Condensate at about 18 °C stands in an aluminium pan whose underside faces room air at 35 °C and 60% relative humidity, with a dew point of 26 °C, and this piece must keep that underside from sweating. The underside is 449 mm long and 114 mm wide, and four fixing lugs, each 15 mm wide, hang down along its two long edges, 110.9 mm apart, the front pair at its ends and the rear pair centred 170 mm from the middle; it has a flat sump 30 mm wide, centred 60 mm right of the middle, and rises 12 mm from there to each end. Two drain tubes of 12.7 mm outside diameter leave the sump 34 mm apart, the first 16 mm from the rear lugs' inner face, and take hoses of 16 mm outside diameter, which end 7.5 mm below the sump; one piece goes on each of 2,000 units a year.

Insulation is all that is asked, so the part is a flat sheet of self-adhesive closed-cell foam, 5 mm thick. With 7 W/m²K through the foam and about 8 to the air, its face settles at 35 − 17 × 7/15 = 27 °C, just above the dew point.

Foam follows the shallow creases of the floor, so one piece covers both slopes and the sump. It has the underside's full width of 114 mm, with a notch 15 mm long and 1.5 mm deep at each of the four lugs, so that the soft foam closes on them. A plain sheet 108 mm wide would pass between the lugs with 1.5 mm to spare on each side, but leave a strip 3 mm wide bare along each long edge; at about 18 °C that is 8 K under the dew point and would sweat.

Two 12 mm holes pass the drain tubes, so that the foam stretches over the tubes and grips them. Holes of 18 mm would have room for a hose that is pushed right up, but leave 2.6 mm of bare metal round each tube, which would sweat too. The hoses end 2.5 mm below the foam and need no room in it; pushed up against it as they are fitted, they leave no tube bare. The holes keep within the 30 mm flat. Outline and holes are cut together on a steel-rule die.

The model, in OpenSCAD:

```openscad
// Pan liner, drawn as it lies under the pan. x = 0 is the pan's middle, y = 0 lies 6 mm behind
// the rear lugs' inner face, and z = 0 lies 388 mm below the sump's underside.

$fn = 96;

HEAVY = 1.52;
FOAM = 5;  // duct insulation
DUCT_DEPTH = 120;
BAY_D = DUCT_DEPTH - 2 * HEAVY;
PAN_HALF = 224.5;
PAN_PLAY = 3;
PAN_D = BAY_D - PAN_PLAY;
PAN_DEPTH = DUCT_DEPTH - HEAVY - PAN_D / 2;
PAN_LUG = 15;  // width of the pan's lugs; the front pair hangs at its ends
BACK_LUG_X = 170;
// the floor falls to the sump from both ends, by 2.5 degrees or more
SUMP_Z = 388;
SUMP_W = 30;
PAN_FALL = 12;
DRAIN_X = 60;
DRAIN_DEPTH = 22;
OVERFLOW_DEPTH = 56;
DRAINS = [for (depth = [DRAIN_DEPTH, OVERFLOW_DEPTH]) [DRAIN_X, -depth]];
DRAIN_HOLE = 12;  // the foam stretches over the 12.7 mm tubes and grips them
BEND_STEPS = 4;  // facets in each bend
eps = 0.01;

function reversed(list) = [for (i = [len(list) - 1 : -1 : 0]) list[i]];

// Unit normal on the left of the way from a to b.
function left_of(a, b) = [a.y - b.y, b.x - a.x] / norm(b - a);

// One face of a bent sheet, at the distance face to the left of the points.
function folded_face(points, t, radius, face) =
    let (
        last = len(points) - 1,
        lefts = [for (i = [0 : last - 1]) left_of(points[i], points[i + 1])]
    )
    [
        points[0] + lefts[0] * face,
        for (i = [1 : last - 1])
            let (
                a = lefts[i - 1],
                b = lefts[i],
                to_centre = cross(a, b) > 0 ? radius + t : -radius,
                centre = points[i] + (a + b) * (to_centre / (1 + a * b)),
                r = face - to_centre,
                start = atan2(a.y, a.x),
                turn = atan2(cross(a, b), a * b)
            )
            for (k = [0 : BEND_STEPS])
                let (angle = start + turn * k / BEND_STEPS)
                centre + r * [cos(angle), sin(angle)],
        points[last] + lefts[last - 1] * face
    ];

// Section of a bent sheet. The points run along one face, with the foam on their left.
module folded(points, t, radius) {
    polygon(concat(
        folded_face(points, t, radius, 0),
        reversed(folded_face(points, t, radius, t))
    ));
}

// The upright plane so far before y = 0: x right, y up, z forward.
module front(depth) {
    translate([0, -depth, 0]) rotate([90, 0, 0]) children();
}

PAN_FLOOR = [
    [-PAN_HALF, SUMP_Z + PAN_FALL],
    [DRAIN_X - SUMP_W / 2, SUMP_Z],
    [DRAIN_X + SUMP_W / 2, SUMP_Z],
    [PAN_HALF, SUMP_Z + PAN_FALL]
];

module liner() {
    difference() {
        front(PAN_DEPTH)
            linear_extrude(PAN_D, center = true)
                folded(reversed(PAN_FLOOR), FOAM, 2 * FOAM);
        for (p = DRAINS)
            translate([p.x, p.y, SUMP_Z - FOAM - eps])
                cylinder(d = DRAIN_HOLE, h = FOAM + 2 * eps);
        // notches for the lugs, as deep as these are thick; the front ones run out through the ends
        for (s = [-1, 1]) {
            translate([s * PAN_HALF, -PAN_DEPTH - PAN_D / 2, SUMP_Z])
                cube([2 * PAN_LUG, 2 * HEAVY, 4 * PAN_FALL], center = true);
            translate([s * BACK_LUG_X, -PAN_DEPTH + PAN_D / 2, SUMP_Z])
                cube([PAN_LUG, 2 * HEAVY, 4 * PAN_FALL], center = true);
        }
    }
}

liner();
```
